- In a robot's wrist, each short gear shaft runs in two ball bearings. This part keeps the two apart.
- Bearings: 12 × 28 × 8 mm. Their facing sides are 15 mm apart.
- Both sit in one straight bore of 28 mm, closed by a circlip.
- Only the outer rings may be touched; they reach inward to about 23 mm.
- The 12 mm shaft turns inside at up to about 4,500 rpm.
- Load: gear thrust of about 30 N along the shaft.
- It is dropped in by hand between the two bearings.
- Three in each robot, 900 a year.

With the spacer between the outer rings, one plain bore and one circlip hold both bearings, and no shoulder has to be cut in the middle of the bore.

It is a turned sleeve, 15 long. The outside is 27.9, so it drops into the 28 bore by hand yet stays in line. The inside is 24: that rests on the outer rings, which reach in to 23, and leaves 6 mm all round the spinning shaft.

The ring's section is 159 mm², so 30 N of thrust gives 0.2 MPa. Strength does not choose the material; 6061-T6 bar is quick to turn and light. Both ends are alike, so it can go in either way round.

The part in build123d (millimetres):

```python
"""Bearing spacer."""

import math
from collections import namedtuple
from build123d import *

Turned = namedtuple("Turned", "start outside inside chamfer", defaults=[(), 0.5])
PITCH = {3: 0.5, 4: 0.7, 5: 0.8, 6: 1, 8: 1.25, 10: 1.5, 12: 1.75, 14: 1.5, 16: 2, 25: 1.5, 32: 1.5}
KEYS = {12: (4, 1.8), 14: (5, 2.3), 19: (6, 2.8), 28: (8, 3.3)}  # DIN 6885: width, and depth in the hub
BEARING_SPACER = Turned(54, ((27.9, 69),), ((24, 69),))
CUT = Mode.SUBTRACT
AXES = {"x": Vector(1, 0, 0), "y": Vector(0, 1, 0), "z": Vector(0, 0, 1)}
FAR = 2000


def way(side):
    return AXES[side[1]] * (1 if side[0] == "+" else -1)


def point(axis, level, u, v):
    return Vector({"x": (level, u, v), "y": (u, level, v), "z": (u, v, level)}[axis])


def plane(axis, level):
    return {"x": Plane.YZ.offset(level), "y": Plane.XZ.offset(-level), "z": Plane.XY.offset(level)}[axis]


def facing(side, level, at=(0, 0)):
    """The place on a face, with z out of it."""
    return Plane(point(side[1], level, *at), x_dir=AXES["y" if side[1] == "x" else "x"], z_dir=way(side)).location


def mouths(holes, rise=0):
    return [facing(holes.side, holes.level, at) * Pos(0, 0, rise) for at in holes.spots]


def outline(points, radii=0):
    """A polygon with one radius at all corners, or one for each."""
    radii = radii if isinstance(radii, (tuple, list)) else [radii] * len(points)
    clockwise = sum(a[0] * b[1] - a[1] * b[0] for a, b in zip(points, [*points[1:], points[0]])) < 0
    with BuildSketch() as sketch:
        Polygon(*(points[::-1] if clockwise else points), align=None)
        for corner, r in zip(points, radii):
            if r:
                fillet(sketch.vertices().sort_by_distance((*corner, 0))[0], r)
    return sketch.sketch


def panel(u0, u1, v0, v1, r=0, grow=0):
    return outline([(u0 - grow, v0 - grow), (u1 + grow, v0 - grow), (u1 + grow, v1 + grow), (u0 - grow, v1 + grow)], r)


def prism(sketch, axis, a, b, mode=Mode.ADD, at=Location()):
    extrude(at * (plane(axis, min(a, b)) * sketch), abs(b - a), dir=(at * Pos(AXES[axis])).position - at.position, mode=mode)


def spin(points, at=Location(), mode=Mode.ADD, radii=0):
    """Revolves (radius, height) points about the z axis of a place."""
    revolve(at * (Plane.XZ * outline(points, radii)), Axis.Z.located(at), mode=mode)


def tap_drill(d):
    return round(d - PITCH[d] + 0.01, 1)


def drill(*patterns, at=Location()):
    for h in patterns:
        with Locations(*[at * mouth for mouth in mouths(h)]):
            Cylinder(h.d / 2, h.depth, align=(Align.CENTER, Align.CENTER, Align.MAX), mode=CUT)
            if h.kind == "blind":
                Cylinder(tap_drill(h.d) / 2, h.depth + 2 * PITCH[h.d], align=(Align.CENTER, Align.CENTER, Align.MAX), mode=CUT)


def contour(start, steps, edge, inside=False):
    """(radius, z) along stepped diameters, with a chamfer on each edge that stands out."""
    sign, points = (-1 if inside else 1), []
    for k, (d, to) in enumerate(steps):
        r, begin = d / 2, steps[k - 1][1] if k else start
        for z, other, along in ((begin, k - 1, 1), (to, k + 1, -1)):
            rise = sign * (r - steps[other][0] / 2) if 0 <= other < len(steps) else FAR
            c = min(edge, rise, (to - begin) / 4) if d and rise > 0 else 0
            points += [(r - sign * c, z), (r, z + along * c)][::along]
    return [p for k, p in enumerate(points) if not k or math.dist(p, points[k - 1]) > 1e-6]


def contours(size):
    hollow = size.inside or ((0, size.outside[-1][1]),)
    return contour(size.start, size.outside, size.chamfer), contour(size.start, hollow, size.chamfer, inside=True)


def turn(size):
    outside, inside = contours(size)
    spin(outside + inside[::-1])


def turned(size, *patterns, keyed=0):
    with BuildPart() as part:
        turn(size)
        if keyed:
            keyway(keyed)
        drill(*patterns)
    return part.part


def keyway(d, z0=-FAR, z1=FAR):
    width, depth = KEYS[d]
    prism(panel(0, d / 2 + depth, -width / 2, width / 2), "z", z0, z1, CUT)


result = turned(BEARING_SPACER)
```
